Lower half of a toy harpoon launcher that also carries two folding frills. Datum: barrel axis; x rearward, y sideways, z up, in mm. All moving pieces but the harpoon drop in from above.

- Harpoon: 6 diameter ahead, 4.8 behind. It is loaded through the muzzle, whose cup takes the rear of its fins: 14 across, they end at x -44.3 when cocked and go up to 0.8 deeper in loading.
- Ring plunger, 8.6 diameter: its front runs from x -22.9 to -40.9 and stops there. Its spring, 8 outside, 4.6 N, seats at x -0.6; 0.05 J a shot.
- Catch: 3.2 wide, 2.4 pins at x 27. Its spring, 3.6 outside and 2.7 inside, stands at x 38, z -4. Its tail stops at x 44, z -0.95.
- Frills: 4 mm pins at x -41, y ±18.5; tongues 7 high. They stop 32° back and 13° forward, on flats 4.2 behind the pin.
- Toy's chest: holes for 3 mm pegs at x 15 and 34, z 0, from y ±7.5 to ±10.5.
- Upper half: 3 mm pegs at x -32.6, y ±15; 2 mm screw from below at x 48.6.
- 60,000 yearly.

Splitting the barrel on its axis lets plunger, springs, catch and frills be laid in from above, and the half draws from a two-plate mould without slides. It is ABS.

The bore is 9 mm with a 1.5 mm wall. It closes to 6.3 mm at the front and 5.1 mm behind the spring, so the harpoon is guided at two places. The front web, 2.2 mm thick, stops the plunger at every shot.

Each frill has a cheek below its tongue, 2.3 mm thick, with a 4.25 mm hole for the pin. The gap's back is a wedge whose two faces are the stops.

A 2.4 mm spigot keeps the catch spring upright, and a block at the breech stops the catch's tail. The four side pegs that carry the launcher in the chest lie on the parting plane. They are moulded whole on this half, so the joint does not split them.

CAD program (CadQuery, mm):

```python
"""Launcher bottom."""

from math import cos, radians, sin, tan
import cadquery as cq

DRAFT, SHUT_OFF = 1.0, 3.0  # walls; the sides of notches, where the mould's halves shut on each other
PEG, PEG_LONG, CRUSH = 3.0, 3.0, 0.2  # push-fit pegs, and how much they crush the ribs of their holes, across
PIN = 4.0
PLAY = 0.25
WALL = 1.2


def polar(centre, radius, angle):
    return centre[0] + radius * cos(radians(angle)), centre[1] + radius * sin(radians(angle))


def rect(x0, y0, x1, y1):
    return [(x0, y0), (x1, y0), (x1, y1), (x0, y1)]


def drafted(points, z0, z1, draft=DRAFT):
    """An outline drawn from z0 to z1 with draft (one angle, or one for each side)."""
    n = len(points)
    drafts = draft if isinstance(draft, list) else [draft] * n
    foot = [cq.Vector(x, y, z0) for x, y in points]
    ways = [(foot[(i + 1) % n] - foot[i]).normalized() for i in range(n)]
    hand = 1 if sum(foot[i - 1].cross(foot[i]).z for i in range(n)) > 0 else -1
    starts = []
    for p, w, angle in zip(foot, ways, drafts):
        inward = hand * abs(z1 - z0) * tan(radians(angle))
        starts.append(cq.Vector(p.x - w.y * inward, p.y + w.x * inward, z1))
    top = []
    for i in range(n):
        a, b = ways[i - 1], ways[i]
        top.append(starts[i - 1] + a * ((starts[i] - starts[i - 1]).cross(b).z / a.cross(b).z))
    sides = [[foot[i - 1], foot[i], top[i], top[i - 1]] for i in range(n)]
    faces = [cq.Face.makeFromWires(cq.Wire.makePolygon(f, close=True)) for f in [foot, top, *sides]]
    return cq.Solid.makeSolid(cq.Shell.makeShell(faces))


def taper(at, d, z0, z1, draft=DRAFT):
    """A round of diameter d at z0 that narrows toward z1."""
    height = abs(z1 - z0)
    return cq.Solid.makeCone(d / 2, d / 2 - height * tan(radians(draft)), height, cq.Vector(at[0], at[1], z0), cq.Vector(0, 0, z1 - z0))


RUNNING = 0.2
SCREW = 2.0
CHEST_OUT = 10.5
BARREL_R = 6.0
BARREL_PEGS = (15, 34)
CATCH_HALF = 1.6
MUZZLE_X, MUZZLE_R, BORE_R = -46, 8.5, 4.5
CUP_X, CHAMBER, BREECH_X = -43.2, (-41, -0.5), 46
SHAFT = 6.0
SHANK = 4.8
SLIDING = 0.3
GUIDE_LONG = 8
FRILL_AT, FRILL_SWEEP, FRILL_FOLDS = (-41, 18.5), 32, 45
BRACKET, KNUCKLE = 6.0, 3.8  # each frill's tongue rocks between two cheeks
TONGUE_HALF = 3.5
TONGUE_BACK = 4.2
TONGUE_ARM = 7
BARREL_JOINS, BREECH_SCREW = [(-32.6, 15), (-32.6, -15)], (48.6, 0)  # the screw holds the halves against the catch spring
CATCH_X, CATCH_TURNS, CATCH_PIN, CATCH_SPRING_X, CATCH_SEAT = 27, 10, 2.4, 38, -4
CATCH_LUG, SPRING_SPIGOT = (16.8, 2, 3.9), 2.4  # the lug that stops the catch both ways: its end, underside and top
BARREL_PROFILE = [(MUZZLE_X - 0.3, 0), (MUZZLE_X, MUZZLE_R), (-42, MUZZLE_R), (-40.3, BARREL_R), (BREECH_X, BARREL_R), (BREECH_X + 0.3, 0)]


def round_about_x(profile, angle=360):
    """A body of revolution from (x, radius) pairs that start and end on the axis."""
    return cq.Workplane("XY").polyline(profile).close().revolve(angle, (0, 0, 0), (1, 0, 0))


def by_hinge(along, behind, sweep=FRILL_SWEEP):
    """A place on the launcher's right side, so far along the frill and behind it."""
    return polar(polar(FRILL_AT, along, 90 - sweep), behind, -sweep)


def tongue_room(side):
    """The gap between the cheeks. Its back is a wedge, whose two faces end the frill's swing."""
    back = TONGUE_BACK + 0.04
    wedge = [
        by_hinge(-TONGUE_ARM - 1, back, FRILL_SWEEP - FRILL_FOLDS),
        by_hinge(0, back / cos(radians(FRILL_FOLDS / 2)), FRILL_SWEEP - FRILL_FOLDS / 2),
        by_hinge(TONGUE_ARM + 0.9, back),
    ]
    outline = [*wedge, by_hinge(TONGUE_ARM + 2, 2), (-47, 26), (-47, 15.4), (-43.2, 15.4), (-43.2, 11.2), (-41, 9.9), (-37.5, 9.8)]
    drafts = [0.6] * 2 + [SHUT_OFF] * 4 + [0.6] * 4  # the stops, the open sides, the inner walls
    return drafted([(x, side * y) for x, y in outline], 0, TONGUE_HALF + RUNNING, drafts)


knuckles = [(FRILL_AT[0], side * FRILL_AT[1]) for side in (1, -1)]
bracket = [
    (-40.6, 4), (-40.6, 8.2), (-44.2, 10.5), (-44.3, 17),
    by_hinge(2, 2.6), by_hinge(TONGUE_ARM + 0.5, 2.6), by_hinge(TONGUE_ARM + 0.5, 7),
    (-29.8, 19), (-29.8, 12.5), (-34, 8.5), (-34, 4),
]
front, rear, guide_end = (SHAFT + SLIDING) / 2, (SHANK + SLIDING) / 2, CHAMBER[1] + GUIDE_LONG

barrel = round_about_x(BARREL_PROFILE, 180)
half = barrel
for side in 1, -1:
    half = half.union(drafted([(x, side * y) for x, y in bracket], 0, BRACKET))
for at in knuckles:
    half = half.union(taper(at, 2 * KNUCKLE + 0.1, 0, BRACKET, 0.6))
for side in 1, -1:
    half = half.cut(tongue_room(side))
half = half.union(drafted(rect(BREECH_X - 1, -2.2, BREECH_SCREW[0] + 2.2, 2.2), 0, PEG_LONG))

bore = round_about_x([
    (MUZZLE_X - 1, 0), (MUZZLE_X - 1, MUZZLE_R - 1.2), (CUP_X - 0.3, MUZZLE_R - 1.2), (CUP_X, front),
    (CHAMBER[0], front), (CHAMBER[0] + 0.1, BORE_R), (CHAMBER[1] - 0.1, BORE_R),
    (CHAMBER[1], rear + 0.6), (CHAMBER[1] + 0.8, rear), (guide_end - 2, rear), (guide_end, rear + 1.2),
    (guide_end + 0.1, BORE_R), (BREECH_X - WALL - 0.2, BORE_R), (BREECH_X - WALL, 0),
])
half = half.cut(bore)

for side in 1, -1:  # bearings of the catch
    bearing = drafted(rect(CATCH_X - 2.6, side * (CATCH_HALF + 0.2), CATCH_X + 2.6, side * BARREL_R), BARREL_R, 0)
    half = half.union(barrel.intersect(cq.Workplane(obj=bearing)))
half = half.cut(cq.Workplane("XZ", origin=(CATCH_X, 0, 0)).circle((CATCH_PIN + PLAY) / 2).extrude(4.2, both=True))

for at in knuckles:
    half = half.cut(taper(at, PIN + RUNNING + 0.05, BRACKET, TONGUE_HALF, 0.6))
for at in (-37, 7.3), (-37, -7.3):
    half = half.cut(taper(at, 2.6, BRACKET, 1.5))  # cored against sinking
for at in BARREL_JOINS:
    half = half.cut(taper(at, PEG + 0.4, BRACKET, PEG_LONG))

# pegs with their lead-ins
for side, end in (1, ">Y"), (-1, "<Y"):
    for x in BARREL_PEGS:
        peg = (
            cq.Workplane("XZ", origin=(x, side * (BORE_R + 0.3), 0))
            .circle(PEG / 2)
            .extrude(-side * (CHEST_OUT - BORE_R - 0.5))
            .faces(end)
            .edges()
            .chamfer(0.3)
        )
        half = half.union(peg)

# the holes for pegs: their flats just clear the peg, and three sharp ribs hold it
grip = [polar((0, 0), 0.53 * PEG if angle else (PEG - CRUSH) / 2, angle + 120 * k) for k in range(3) for angle in (0, 7, 42, 78, 113)]
for x, y in BARREL_JOINS:
    half = half.cut(cq.Workplane("XY", origin=(x, y, 0)).polyline(grip).close().extrude(PEG_LONG))

# seat and spigot of the catch spring
half = half.union(cq.Workplane("XY", origin=(CATCH_SPRING_X, 0, -CATCH_SEAT)).circle(4.6 / 2).extrude(BORE_R + 0.3 + CATCH_SEAT))
half = half.union(taper((CATCH_SPRING_X, 0), SPRING_SPIGOT, -CATCH_SEAT, -CATCH_SEAT - 2, 5))

x, z = polar(polar((CATCH_X, 0), CATCH_LUG[0], -CATCH_TURNS), CATCH_LUG[1], 90 - CATCH_TURNS)
half = half.union(drafted(rect(x - 1.1, -1.9, BREECH_X - 0.8, 1.9), BORE_R + 0.3, -z))  # the catch's stop, when pressed
half = half.cut(cq.Workplane("XY", origin=(*BREECH_SCREW, 0)).circle((SCREW + 0.2) / 2).extrude(PEG_LONG))

result = half.mirror("XY")
```
